Each side frame of a tracked robot consists of two steel plates, 5 thick, with the wheels between them. Seven M16 bolts hang the frame on the hull, and one of these spacers sits round each bolt.

- The plates' inner faces must stay 100 apart.
- Each plate has a 20 mm hole at every bolt.
- The bolt passes through outer plate, spacer and inner plate into a boss on the hull, and clamps them with 50 kN.
- The spacers must hold the two plates in line while the frame is closed on the bench, before any bolt is in.
- Mud, water and great heat reach it.
- Yearly need: 560.

The spacer is a turned tube of S355 with a body 28 across and exactly 100 long between its shoulders. The plates bear on those shoulders. Outside the 20 hole and inside the edge chamfer about 275 mm² are left, so 50 kN presses with 182 MPa, half the steel's yield.

A spigot of 19.7 at each end enters the plate's hole and keeps the plates in line on the bench. It is 4 long in a 5 mm plate, so it can never touch washer or boss and steal the clamp load.

The bore is 17, which gives the M16 bolt 1 mm of play. Both shoulders and spigots can be turned from bar on an ordinary lathe, and no second process is needed apart from tumbling and blackening.

CAD program (FreeCAD, mm):

```python
"""Frame spacer."""

import FreeCAD as App
import Part
from FreeCAD import Vector

FRAME_IN = 50
FRAME_T = 5
SPACER_D, SPACER_BORE, SPACER_PILOT = 28, 17, 20


def section(*points):
    """Half the section of a turned piece, through (diameter, z) or (diameter, z, chamfer)."""
    spots = [Vector(p[0] / 2, 0, p[1]) for p in points]
    corners = []
    for k, p in enumerate(points):
        here = spots[k]
        if len(p) > 2:
            for other in (spots[k - 1], spots[(k + 1) % len(spots)]):
                corners.append(here + (other - here).normalize() * p[2])
        else:
            corners.append(here)
    return Part.Face(Part.makePolygon(corners + corners[:1]))


def piloted(d, bore, start, end, pilot, lip):
    """A spacer tube with a spigot at each end."""
    profile = section(
        (bore, start - lip),
        (pilot, start - lip, 0.5),
        (pilot, start),
        (d, start, 0.3),
        (d, end, 0.3),
        (pilot, end),
        (pilot, end + lip, 0.5),
        (bore, end + lip),
    )
    return profile.revolve(Vector(0, 0, 0), Vector(0, 0, 1), 360)


def make_frame_spacer():
    return piloted(SPACER_D, SPACER_BORE, -FRAME_IN, FRAME_IN, SPACER_PILOT - 0.3, FRAME_T - 1)


result = make_frame_spacer()
Part.show(result)
```
